- Forms the rear wall and rear half of the floor of a robot's battery and electronics bay; 300 a year.
- Datum: x rearward from the bay's middle, y sideways, z up from the floor's underside. Wall: outer face x 119, top z 208. Doors seal on its ends at y ±241.5.
- Two 20 mm square steel frame tubes cross the wall at y ±112, tops level with it.
- Wall (y, z): M16 sockets (±174, 194), (±130, 178); 10 mm grommets (-22.5, 167), (±7.5, 167), (±15, 180), (0, 180), (74, 184), (90, 178); M4 heat-sink threads (±88, 36), (±88, 108); M4 shell screws (±224, 154); 6 mm blind nut (236, 82).
- Floor (x, y): M4 runner screws (107, ±60); M4 thread (107, 195); M3 hinge threads (73, ±208), (97, ±208).
- Carries half of an 11 kg pack on the runner; splashed.

The part has to be a tight wall, a floor and a mounting face for some two dozen fittings. I make it from one 2 mm sheet of S235, laser-cut with every hole and folded once. The fold, with an inside radius of 2 mm, leaves no seam at the wet lower corner. Steel lets it be welded to the frame tubes, and to the front half along the bay's middle. Bare S235 would rust in the splashes, so the frame is painted after welding.

The tubes drop into notches 20.4 mm wide and 20 deep, so 0.2 mm is left on each side for the weld to close. The pack's share, 5.5 × 9.81 = 54 N, comes down through the runner's step, 17 to 31 mm from the wall, so the floor's middle is hardly bent.

Two millimetres is too thin for a good thread. The M4 and M3 threads therefore get pressed-in nuts, in holes of 5.4 and 4.2 mm. The sockets get 16.3 mm holes.

CAD program (CadQuery, mm):

```python
"""Bay rear. Here z is measured from the ground, 118 below the floor's underside."""

import cadquery as cq

DECK_Z = 328
SHEET = 2
ENDS = (-1, 1)
CLEAR = {3: 3.4, 4: 4.5, 5: 5.5, 6: 6.6, 8: 9}  # clearance holes
CLINCH_HOLE = {3: 4.2, 4: 5.4, 6: 8.7}
TUBE = 20
TUBE_Y = 112
RIVNUT_T = 2
FRAME_Z = DECK_Z - RIVNUT_T  # the deck lies on the rivet nuts, and squeezes its gasket onto the bay
BAY_X, BAY_Y, BAY_Z = 119, 241.5, 118
HINGE_X = 85
HINGE_Y = 228
HINGE_HOLE_X = 12
HINGE_FIXED_Y = -20
DOOR_SCREW_Y, DOOR_SCREW_Z = 236, 200  # the right door has no knobs: two black screws hold it
DOOR_NUT_D = 6
TIE_Y = 224
TIE_Z = 272
RUNNER_X = 107
RUNNER_SCREWS = (-60, 60)
BAR_Y = 195
DRIVE_AT = (60, 152)
DRIVE_SOCKET = (16, 22)
RESISTOR_Z = 190
FINS = 18
FIN_PITCH = 11
PILLARS = [(u, s * (FINS - 2) * FIN_PITCH / 2) for u in (-36, 36) for s in ENDS]  # up and across, between the outer fins
GROMMET_HOLE, GROMMET_Z = 10, 285
REAR_GROMMETS = {"charge": (-22.5, GROMMET_Z), "charge return": (-15, 298), "host": (-7.5, GROMMET_Z), "power": (7.5, GROMMET_Z), "stop": (15, 298),
                 "antenna": (0, 298), "resistor": (90, 296), "heat": (74, 302)}
BULKHEADS = {"wheel": (DRIVE_AT[1] + DRIVE_SOCKET[1], 312), "servo": (DRIVE_AT[1] - DRIVE_SOCKET[1], 296)}  # each corner unplugs outside the bay
BULKHEAD_D = 16

# floor and rear wall, bent from one sheet with an inside radius of SHEET
bay = (
    cq.Workplane("XZ")
    .moveTo(0, BAY_Z)
    .lineTo(BAY_X - 2 * SHEET, BAY_Z)
    .tangentArcPoint((BAY_X, BAY_Z + 2 * SHEET), relative=False)
    .lineTo(BAY_X, FRAME_Z)
    .lineTo(BAY_X - SHEET, FRAME_Z)
    .lineTo(BAY_X - SHEET, BAY_Z + 2 * SHEET)
    .tangentArcPoint((BAY_X - 2 * SHEET, BAY_Z + SHEET), relative=False)
    .lineTo(0, BAY_Z + SHEET)
    .close()
    .extrude(BAY_Y, both=True)
)

wall_holes = (
    cq.Workplane("YZ", origin=(BAY_X - SHEET / 2, 0, 0))
    .pushPoints([(s * TUBE_Y, FRAME_Z) for s in ENDS])
    .rect(TUBE + 0.4, 2 * TUBE)
    .pushPoints(list(REAR_GROMMETS.values()))
    .circle(GROMMET_HOLE / 2)
    .pushPoints([(s * y, z) for y, z in BULKHEADS.values() for s in ENDS])
    .circle(BULKHEAD_D / 2 + 0.15)
    .pushPoints([(s * TIE_Y, TIE_Z) for s in ENDS])
    .circle(CLEAR[4] / 2)
    .pushPoints([(DOOR_SCREW_Y, DOOR_SCREW_Z)])
    .circle(DOOR_NUT_D / 2)
    .pushPoints([(y, RESISTOR_Z + u) for u, y in PILLARS])
    .circle(CLINCH_HOLE[4] / 2)
    .extrude(SHEET, both=True)
)

floor_holes = (
    cq.Workplane("XY", origin=(0, 0, BAY_Z))
    .pushPoints([(RUNNER_X, y) for y in RUNNER_SCREWS])
    .circle(CLEAR[4] / 2)
    .pushPoints([(RUNNER_X, BAR_Y)])
    .circle(CLINCH_HOLE[4] / 2)
    .pushPoints([(HINGE_X + i * HINGE_HOLE_X, s * (HINGE_Y + HINGE_FIXED_Y)) for s in ENDS for i in ENDS])
    .circle(CLINCH_HOLE[3] / 2)
    .extrude(SHEET)
)

result = bay.cut(wall_holes).cut(floor_holes)
```
